Two arms of a drawing toy swing inside a tilting housing. Its floor exists; the cover above it is wanted, 100,000 a year. It shows behind the toy's side windows and should hide the works.

Positions in mm from the body's axis and the table, front −y:

- floor's top at z 47, with four screw posts up to z 58 at (±14, −24) and (±14, 27), piloted for 2.2 screws
- on the floor's edge at each side, a piece 2 high from y −14.6 to −11.9, which rounds the lower front corner of the arm's opening
- arm shafts at (±25, 9.5); an 8 mm journal stands on each from z 54.2 to 63.5 and needs its upper bearing here, for about 33 N sideways when a child forces the pen up or down
- arm bars 11 wide, z 48 to 53, swinging 43.3° back and 38° forward from straight out
- hinge lugs at the rear, |x| up to 17.8, up to z 52, crossing y 35; between them fixed screw heads at (±10.6, 34.4), up to z 52.3
- fixed stops at (±19, −32), z 69.6, to be met when the housing has tilted up 4.4° about y 40, z 48.5; 13 N
- surrounding frame: inside radius 47.6, but for four posts up to 9 thick at (±27, −39.3) and (±24, 41)

The bearings decide the form. Each journal gets a bush 9.4 mm long with an 8.1 to 8.3 mm bore, following the journal's own draft so that play stays near 0.2 mm. At 33 N on 8 x 8.9 mm the mean pressure is below 0.5 MPa, which greased ABS takes without an inserted bearing.

I mould the cover as a drum of 46.5 mm radius, cut flat at front and rear, with 1.6 mm walls. The 2 mm roof lies at z 58 on the screw posts. The wall continues above it as a rim to z 64. That rim stiffens the roof between the bushes, and its front edge is what meets the fixed stops at 4.4°.

The sides are open from y −13.3 back to the rear wall for the arms' swing, and the rear wall is notched over the hinge lugs. All openings in the walls reach the lower edge, so the mould opens straight without slides.

CAD program (CadQuery, mm):

```python
"""Cradle cover. The grey drum behind the windows; its bushes carry the arm roots' upper journals."""

import math
import cadquery as cq

DRAFT = 0.6  # degrees, on ribs, bosses and bores
SLOPE = math.tan(math.radians(DRAFT))
RUN = 0.2  # play of a moulded journal, on the diameter
LEAD_IN = 0.3
WINDOW_CORNER = 2
CLEAR = 2.5
ARM_Z = 50.5
ARM_T = 5
SHOULDER_X, SHOULDER_Y = 25, 9.5
STEP_H = 1.2
TOP_JOURNAL = 8
DRUM_R, DRUM_WINDOW_Y, ROOF_Z, DRUM_RIM_Z = 46.5, -13.3, 58, 64
FLOOR_Z, PLATE_T = 45, 2
DRUM_FRONT, DRUM_BACK, SKIRT_T = -33.5, 35, 1.6
COVER_SCREWS = [(x, y) for x in (14, -14) for y in (-24, 27)]
HINGE_Z = 48.5
LUG_X = 13.4
LUG_T = 4.4


def level(z):
    return cq.Workplane("XY", origin=(0, 0, z))


def pillar(places, root, tip, d):
    """Round bosses or cored holes from height root to height tip, d across at the tip, with draft."""
    high = abs(tip - root)
    return level(root).pushPoints(places).circle(d / 2 + SLOPE * high).extrude(tip - root, taper=DRAFT)


def bore(places, z0, z1, d):
    """Straight pin holes between two heights."""
    return level(z0).pushPoints(places).circle(d / 2).extrude(z1 - z0)


def lead_in(places, mouth, d):
    """Chamfers the mouths of holes that run from that height upward."""
    return level(mouth).pushPoints(places).circle(d / 2 + LEAD_IN).extrude(2 * LEAD_IN, taper=45)


def rib(places, root, tip, size):
    """Ribs or pockets from height root to height tip, of that size at the tip, with draft."""
    grow = 2 * abs(tip - root) * SLOPE
    return level(root).pushPoints(places).rect(size[0] + grow, size[1] + grow).extrude(tip - root, taper=DRAFT)


def both_sides(x, y):
    return [(x, y), (-x, y)]


SHOULDERS = both_sides(SHOULDER_X, SHOULDER_Y)


def drum_plan(z, t=0.0):
    """The outline of cradle and cover at height z, t inside their edge."""
    r, front, back = DRUM_R - t, DRUM_FRONT + t, DRUM_BACK - t
    front_x = math.sqrt(r**2 - front**2)
    back_x = math.sqrt(r**2 - back**2)
    return (
        level(z)
        .moveTo(-front_x, front)
        .lineTo(front_x, front)
        .threePointArc((r, 0), (back_x, back))
        .lineTo(-back_x, back)
        .threePointArc((-r, 0), (-front_x, front))
        .close()
    )


FLOOR_TOP = FLOOR_Z + PLATE_T
HUB_TOP = ARM_Z + ARM_T / 2 + STEP_H
LUG_TOP = 2 * HINGE_Z - FLOOR_Z
CORNER_BACK = DRUM_WINDOW_Y - 1.3  # the floor carries the round lower corner of each window from here
SKIRT_H = ROOF_Z - FLOOR_TOP

# drum, hollow from below and from above
cover = (
    drum_plan(ROOF_Z)
    .extrude(DRUM_RIM_Z - ROOF_Z, taper=DRAFT)
    .union(drum_plan(ROOF_Z).extrude(-SKIRT_H, taper=DRAFT))
    .cut(drum_plan(FLOOR_TOP, SKIRT_T - SLOPE * SKIRT_H).extrude(SKIRT_H, taper=DRAFT))
    .cut(drum_plan(DRUM_RIM_Z, SKIRT_T).extrude(-(DRUM_RIM_Z - ROOF_Z - PLATE_T), taper=DRAFT))
)

# windows for the roots
window = (
    cq.Workplane("YZ", origin=(31, 0, 0))
    .polyline([
        (DRUM_WINDOW_Y - 0.1, FLOOR_Z),
        (DRUM_BACK - SKIRT_T + 0.2, FLOOR_Z),
        (DRUM_BACK - SKIRT_T + 0.05, ROOF_Z),
        (DRUM_WINDOW_Y, ROOF_Z),
    ])
    .close()
    .extrude(20)
    .edges("|X").edges(">Z").edges("<Y")
    .fillet(WINDOW_CORNER)
)
cover = cover.cut(window).cut(window.mirror("YZ"))
cover = cover.cut(
    rib(
        both_sides(DRUM_R - 3, DRUM_WINDOW_Y),
        FLOOR_TOP,
        FLOOR_TOP + WINDOW_CORNER + 0.1,
        (6, 2 * (DRUM_WINDOW_Y - CORNER_BACK) + 0.2),
    )
)
cover = cover.cut(rib([(0, DRUM_BACK)], FLOOR_TOP, LUG_TOP + 1.4, (2 * (LUG_X + LUG_T) + 0.6, 6)))  # over the hinge

# bushes and screw holes
cover = (
    cover
    .union(pillar(SHOULDERS, ROOF_Z, HUB_TOP + 0.4, TOP_JOURNAL + 3.6))
    .union(pillar(SHOULDERS, ROOF_Z, DRUM_RIM_Z, TOP_JOURNAL + 3))
    .cut(pillar(SHOULDERS, HUB_TOP, DRUM_RIM_Z, TOP_JOURNAL + RUN - 0.1))
    .cut(lead_in(SHOULDERS, HUB_TOP + 0.4, TOP_JOURNAL + RUN))
    .cut(bore(COVER_SCREWS, ROOF_Z, DRUM_RIM_Z, CLEAR))
)

result = cover
```
